Two bent tubular legs carry a 99 kg spraying drone on the ground. They splay outward, and this part ties them together near the front.

- The legs' centre lines are 466 mm apart where it meets them.
- A clamp on each leg has a round socket facing inward. The socket is 21 mm wide at its mouth, 20.3 mm at its bottom and 37 mm deep. The leg crosses the socket 6.4° off square and the bottom follows it: along the socket, the bottom is 15 mm from the leg's centre line in the middle and 16 mm at its high side.
- An M4 bolt crosses each socket 40 mm from the leg's centre line. The two bolts are parallel.
- Worst load: a side-slip landing with all the weight on one leg. With ground friction of 0.5 it pushes about 490 N along the part.
- Mud, stubble and farm chemicals.
- 2,000 are needed a year.

This is a strut, so a plain round tube is enough. It is 432 mm long, with the bolt holes 386 mm apart. That leaves 2 mm in the middle of each socket's bottom and 1 mm at the high side, where the slope takes up 10 × tan 6.4° = 1.1 mm. At 434 mm it would touch the high side at both ends, with nothing to spare for the saw cut or for lining up the bolts. A 20 mm outside diameter enters the sockets with a little play. With a 1.5 mm wall it would buckle at about 13.7 kN if pinned at both ends, far above 490 N.

The bolt holes matter more than the tube's middle. One M4 bolt bearing on two 1.5 mm walls takes 490 / (2 × 4 × 1.5) = 41 MPa, which 6061-T6 bears easily. I keep the wall at 1.5 mm so that a knock from a stone doesn't dent it at once.

It is sawn from drawn tube. One jig drills both 4.5 mm cross holes, 23 mm from the tube's ends and parallel, so the clamps don't twist on the legs. Anodising comes last and covers the cut ends too.

The part in FreeCAD (millimetres):

```python
"""Front cross tube."""

import math

import FreeCAD as App
import Part
from FreeCAD import Vector

SIDES = (-1, 1)


def sin(degrees):
    return math.sin(math.radians(degrees))


def cos(degrees):
    return math.cos(math.radians(degrees))


FRAME_HEIGHT, FRAME_PITCH = 533, 11
CORNER_TOP = 47
LEG_SPLAY = 8
LEG_Y = 173
FOOT_D = 35
LOOP_CORNERS = [(-490, FOOT_D / 2), (-356, FOOT_D / 2), (-218, 140), (93, 140), (250, FOOT_D / 2), (392, FOOT_D / 2), (398, 130)]
CROSS_TUBE_D, CROSS_TUBE_WALL, TEE_X = 20, 1.5, (-262, 146)
TEE_SEAT = 17  # from the leg's centre line to the tube's end, 1 mm clear of the high side of the socket's bottom
TEE_BOLT = 40


BODY = App.Placement(Vector(0, 0, FRAME_HEIGHT), App.Rotation(Vector(0, 1, 0), FRAME_PITCH))


def on_loop(x, z):
    """A point given over the floor, in the loop's plane."""
    at = BODY.inverse().multVec(Vector(x, 0, z))
    return Vector(at.x, (at.z + CORNER_TOP) / cos(LEG_SPLAY), 0)


def tee_at(end):
    """Where the cross tube meets the loop."""
    a, b = LOOP_CORNERS[1:3] if end < 0 else LOOP_CORNERS[3:5]
    x = TEE_X[end > 0]
    return on_loop(x, a[1] + (b[1] - a[1]) * (x - a[0]) / (b[0] - a[0]))


def cross_tube_half(end):
    return LEG_Y - tee_at(end).y * sin(LEG_SPLAY) - TEE_SEAT


end = -1

half = cross_tube_half(end)
base = Vector(0, 0, -half)
tube = Part.makeCylinder(CROSS_TUBE_D / 2, 2 * half, base)
tube = tube.cut(Part.makeCylinder(CROSS_TUBE_D / 2 - CROSS_TUBE_WALL, 2 * half, base))

for i in SIDES:
    at = Vector(0, -CROSS_TUBE_D / 2 - 1, i * (half - TEE_BOLT + TEE_SEAT))
    tube = tube.cut(Part.makeCylinder(4.5 / 2, CROSS_TUBE_D + 2, at, Vector(0, 1, 0)))

result = tube
Part.show(result)
```
